- Driven wheel of the third stage in a servo gearbox; 30,000 a year.
- Datum along the axis: the front face of the output wheel behind it, z = 0. Another gear's face lies at z = 3.3, and the front cover with the output shaft's bearing, which also reach over the wheel, at z = 3.2. All need running clearance.
- Driven by a hardened steel pinion: 10 teeth, module 0.3, 25° pressure angle, profile shift +0.4, axis 8.7 mm away. Ratio 4.8.
- Sits on a bronze pinion's stub at z = 0.4 to 2.9: ten teeth of module 0.5, 25° pressure angle and profile shift +0.3, turned down to 5.4 mm across, roots 4.05 mm across.
- The output shaft, 6.4 mm across, passes 10.75 mm from this axis.
- Passes 0.82 N m at stall, repeatedly; 171 rpm; greased.

The ratio asks for 48 teeth. With a shift of −0.4 to match the pinion, the wheel is 14.76 mm across its tips and clears the output shaft by 10.75 − 7.38 − 3.2 = 0.17 mm. A coarser module would run into the shaft.

So strength has to come from width and material. The neighbours leave room for 2.5 mm with 0.4 mm free behind and 0.3 mm in front, where the cover and its bearing come nearest. The tooth load is 0.82 / 0.0072 = 114 N, and with a form factor of 0.5 the root sees 114 / (2.5 × 0.3 × 0.5) = 304 MPa before any notch effect. That is about the yield of half-hard brass. Quenched and tempered 42CrMo4 bar carries it and can still be hobbed, so nothing distorts afterwards.

The hole is broached to the form of the ten stub teeth, 0.01 mm tight on their tips and clear of their roots. The flanks take the torque.

The model, in FreeCAD:

```python
"""Third wheel. Its rear face is at z = 0 here, which is z = 0.4 in the brief; the _Z pairs count from 8 mm behind the brief's datum."""

import FreeCAD as App
import Part
from FreeCAD import Vector
from math import acos, cos, degrees, pi, radians, sin, tan


class Teeth:
    def __init__(self, count, module, shift, addendum=1, pressure=20, backlash=0.015):
        self.count = count
        self.module = module
        self.shift = shift
        self.addendum = addendum
        self.pressure = pressure
        self.backlash = backlash  # how much thinner each tooth is cut

    @property
    def pitch_r(self):
        return self.count * self.module / 2

    @property
    def tip_r(self):
        return self.pitch_r + (self.addendum + self.shift) * self.module

    @property
    def root_r(self):
        return self.pitch_r + (self.shift - 1.25) * self.module


SHIFT, SHORT_TIP, ROOT_BLEND = 0.5, 0.9, 0.4
WHEEL_1 = Teeth(42, 0.3, -SHIFT)
PINION_1, WHEEL_2 = Teeth(9, 0.3, SHIFT, SHORT_TIP), Teeth(42, 0.3, -SHIFT)
STOUT, CLOSE, THIRD_SHIFT, LAST_SHIFT = 25, 0.01, 0.4, 0.3
PINION_2, WHEEL_3 = Teeth(10, 0.3, THIRD_SHIFT, SHORT_TIP, STOUT, CLOSE), Teeth(48, 0.3, -THIRD_SHIFT, 1, STOUT, CLOSE)
PINION_3 = Teeth(10, 0.5, LAST_SHIFT, SHORT_TIP, STOUT, CLOSE)
WHEEL_1_Z = (6.9, 7.9)
WHEEL_2_Z = (11.3, 12.8)
WHEEL_3_Z = (8.4, 10.9)
WHEELS, WHEEL_Z = (WHEEL_1, WHEEL_2, WHEEL_3), (WHEEL_1_Z, WHEEL_2_Z, WHEEL_3_Z)
PINIONS = (PINION_1, PINION_2, PINION_3)
STUB_D, STUB_PILOT = (2.9, 3.2, 5.4), (2.3, 2.5, 4.1)
PRESS = 0.01


def polar(start, radius, angle):
    return start + Vector(radius * cos(radians(angle)), radius * sin(radians(angle)), 0)


def arc(a, b, c):
    return Part.Arc(a, b, c).toShape()


def tangent_arc(a, b, tangent):
    """The arc from a to b that leaves a along the tangent."""
    chord = b - a
    along = Vector(tangent).normalize()
    across = Vector(chord).normalize()
    middle = a + (along + across) * (chord.Length / (2 * (1 + along.dot(across))))
    return arc(a, middle, b)


def half_tooth(teeth, radius):
    """Half the angle that an involute tooth spans at that radius; under the base circle its flank is radial."""
    pressure = radians(teeth.pressure)
    roll = acos(min(teeth.pitch_r * cos(pressure) / radius, 1))
    thickness = teeth.module * (pi / 2 + 2 * teeth.shift * tan(pressure)) - teeth.backlash
    return degrees(thickness / (2 * teeth.pitch_r) + tan(pressure) - pressure - tan(roll) + roll)


def toothed(teeth, z, tip_r=None, root_r=None):
    """The outline of a spur gear at level z, with a tooth on +X. The flanks curve into the roots, as the hob leaves them."""
    tip, root, pitch = tip_r or teeth.tip_r, root_r or teeth.root_r, 360 / teeth.count
    start = max(root + ROOT_BLEND * teeth.module, teeth.pitch_r * cos(radians(teeth.pressure)))
    flank = (start, 0.6 * start + 0.4 * tip, tip)
    centre = Vector(0, 0, z)

    def at(radius, side):
        return polar(centre, radius, side * half_tooth(teeth, radius))

    heel = half_tooth(teeth, start) + degrees(0.7 * ROOT_BLEND * teeth.module / root)
    tooth = []
    for side in (-1, 1):
        tooth.append(tangent_arc(at(start, side), polar(centre, root, side * heel), centre - at(start, side)))
        tooth.append(arc(*[at(radius, side) for radius in flank]))
    tooth.append(arc(at(tip, -1), polar(centre, tip, 0), at(tip, 1)))
    tooth.append(arc(*[polar(centre, root, angle) for angle in (heel, pitch / 2, pitch - heel)]))
    edges = [edge.rotated(centre, Vector(0, 0, 1), k * pitch) for k in range(teeth.count) for edge in tooth]
    return Part.Face(Part.Wire(Part.sortEdges(edges)[0]))


def length(span):
    return span[1] - span[0]


def stub_hole(stage):
    """The broached hole of a wheel: clear of the roots of the stub teeth, and tight on their tips."""
    return toothed(PINIONS[stage], 0, (STUB_D[stage] - PRESS) / 2, STUB_PILOT[stage] / 2)


stage = 2

up = Vector(0, 0, length(WHEEL_Z[stage]))
gear = toothed(WHEELS[stage], 0).extrude(up)
gear = gear.cut(stub_hole(stage).extrude(up))

result = gear
Part.show(result)
```
